The plus pole of a three-cell AAA tray has to come over the tray's end wall to a sprung contact outside. That's the job of this clip; it carries 0.65 A.

Measure from the underside of the tray's floor (z 0) and sideways from the cell's axis. The wall is 1.3 mm thick, a little less at its top, z 12. The bay's roof is at z 13.0.

Inside, the cell's pip presses at z 6.5 with 3 N. It comes between two shoulders that leave a gap of 4.2 mm up to z 8.6. In the floor, 1.3 mm thick, a slot of 3.6 × 0.3 lies against the wall's inner face.

Outside, the contact is 5 mm wide, centred 2.5 mm to the right as seen from there, and presses at z 10.2 with about 2 N. On the other side the wall drops away 4.5 mm from the axis.

The clip must stay put without glue or tools. 200,000 a year, indoors.

One strip can be cell contact, bridge and outer pad, with no joint to solder. It is stamped and folded from 0.3 mm brass, which conducts well and takes tight bends, and is nickel plated for a clean contact.

The inner tongue is 3.3 mm wide and so passes the 4.2 mm gap. It runs down through the floor's slot, where barbs 4.0 mm across cut 0.2 mm into each side and hold it.

From z 9, just above the shoulders, the strip widens to 7 mm: 5 toward the contact's side and 2 to the other. That covers the contact's full width and stays on the wall.

Two 90° bends of 0.3 mm inner radius take it over the wall at z 12.6, 0.4 mm under the roof. The outer leg comes down to z 4.5. The legs stand 1.26 mm apart, so the clip lies close on the wall, which backs it against the contact's push.

The part in OpenSCAD (millimetres):

```openscad
/*
Plus clip.

Here x points up, and x 0 is the brief's z 9. The cell's axis is at y 5, with the contact's side toward y 0.
z points out of the tray, from the tongue's face that the cell presses on.
*/

$fn = 96;

CELL_PITCH = 11;
CARRIER = [36, 51.6, 12];
CARRIER_WALL = 1.3;
PLATE_T = 0.3;
PLATE_R = 0.3;
PLATE_TAB = 4;
BARB = 0.35;
BARB_L = 0.6;
LINK_ZS = [9, 11.5];
CLIP_W = 7;
CLIP_LEG = 7.5;
CONTACT_X = 8.5;
CONTACT_W = 5;
PRESS = 0.04;
EPS = 0.01;

CLIP_X = CONTACT_W / 2 - CONTACT_X;  // the clip's edge on the contact's side, measured from the tray's middle

CLIP_LEGS = [CARRIER[2] - LINK_ZS[0], CARRIER_WALL - PRESS - 2 * PLATE_R, CLIP_LEG];

// The points of a quarter arc that starts at the angle from; way is 1 or -1.
function quarter(centre, radius, from, way) =
    let (steps = $fn / 4)
    [for (i = [0:steps]) let (a = from + way * 90 * i / steps) centre + radius * [cos(a), sin(a)]];

// A strip folded up and back over itself, whose first leg lies on z = 0 along x, from y = 0 to wide.
module strip(legs, thick, radius, wide) {
    outer = radius + thick;
    low = [legs[0], outer];
    high = [legs[0], outer + legs[1]];
    end = legs[0] - legs[2];

    translate([0, wide, 0])
        rotate([90, 0, 0])
            linear_extrude(wide)
                polygon(concat(
                    [[0, 0]],
                    quarter(low, outer, -90, 1),
                    quarter(high, outer, 0, 1),
                    [[end, high[1] + outer], [end, high[1] + radius]],
                    quarter(high, radius, 90, -1),
                    quarter(low, radius, 0, -1),
                    [[0, thick]]
                ));
}

// A tab that runs long from its tip along x, with a barb on each edge.
module barbed(wide, long) {
    neck = wide / 2 - BARB;
    polygon([
        [long, neck], [BARB_L, neck], [BARB_L, wide / 2], [0, neck],
        [0, -neck], [BARB_L, -wide / 2], [BARB_L, -neck], [long, -neck]
    ]);
}

union() {
    strip(CLIP_LEGS, PLATE_T, PLATE_R, CLIP_W);

    // it is the first cell's plus contact
    translate([-LINK_ZS[0], CELL_PITCH + CLIP_X, 0])
        linear_extrude(PLATE_T)
            barbed(PLATE_TAB, LINK_ZS[0] + EPS);
}
```
